Four of these carry a drone's two payload rails, so 600 a year. Take the rail's axis as zero. The rail is a 12 mm tube in a rubber bush, 16 mm outside and 20 mm long. A 2 mm bracket lies above, its underside 17 mm over the axis. Two M3 screws, 10 mm apart along the rail, come down through it and reach 6 mm below it.

Payload mounts use the rail from the craft's middle out to 75 mm, and screw heads under the bracket begin at 96.5 mm; stay between. The rail must not slide in flight, yet must come out lengthwise for service with a hand tool.

The payload weighs 5 kg. In a 3 g landing, with all of it at one end, two hangers share 147 N. Vibration, dust, dry weather.

At 74 N each the load is light, so grip on the bush and thread for the screws shape this part. A ring of 20 mm outside and 16 mm bore holds the bush. It is slit 2 mm wide at the bottom, and an M2.5 screw through two lugs, 13.5 mm below the axis, squeezes ring and rubber onto the rail. Slackened, it lets the rail slide out.

Above the ring a neck 8 mm wide rises to the bracket. Between the bush and the neck's top are 9 mm of metal, so the screws engage 6 mm, two diameters, and stop short of the rubber. The corners where neck and lugs meet the ring are rounded at 2.1 mm.

The length is 20 mm, the bush's own, which fits between 75 and 95 mm from the middle. I mill it from 6061-T6 bar: outline and bore in one set-up, then threads, cross hole and slit, and anodise it.

The part in OpenSCAD (millimetres):

```openscad
// Hanger. Z runs along the rail's axis, from the middle of the hanger's length; Y points up to the bracket.

$fn = 96;

CLEAR_2_5 = 2.9;
CLEARANCE = 270;
BRACKET_T = 2;
RAIL_Z = 251;
HANGER_L = 20;
HANGER_D = 20;
HANGER_NECK = 8;
BUSH_D = 16;
HANGER_TOP = CLEARANCE - BRACKET_T - RAIL_Z;
HANGER_SCREWS = [-5, 5];
HANGER_LUG = [7.5, -16.5];
HANGER_PINCH = -13.5;
HANGER_SLIT = 2;
HANGER_ROOT = 2.1;
HANGER_CORNER = 0.6;
eps = 0.01;

module hanger_outline() {
    width = HANGER_LUG[0];
    low = HANGER_LUG[1];
    circle(d = HANGER_D);
    translate([-HANGER_NECK / 2, 0]) square([HANGER_NECK, HANGER_TOP]);
    translate([-width / 2, low]) square([width, -low]);
}

module hanger_section() {
    difference() {
        // round the outer corners, after the roots of neck and lug
        offset(r = HANGER_CORNER) offset(delta = -HANGER_CORNER)
            offset(r = -HANGER_ROOT) offset(delta = HANGER_ROOT)
                hanger_outline();
        circle(d = BUSH_D);
    }
}

module hanger() {
    difference() {
        linear_extrude(HANGER_L, center = true) hanger_section();

        // slit through the lug
        translate([-HANGER_SLIT / 2, HANGER_LUG[1] - eps, -HANGER_L])
            cube([HANGER_SLIT, -HANGER_LUG[1] + eps, 2 * HANGER_L]);

        // screws up to the bracket
        for (z = HANGER_SCREWS)
            translate([0, 0, z]) rotate([-90, 0, 0])
                cylinder(d = 3, h = HANGER_TOP + eps);

        // pinch screw across the lug
        translate([-HANGER_D, HANGER_PINCH, 0]) rotate([0, 90, 0])
            cylinder(d = CLEAR_2_5, h = 2 * HANGER_D);
    }
}

hanger();
```
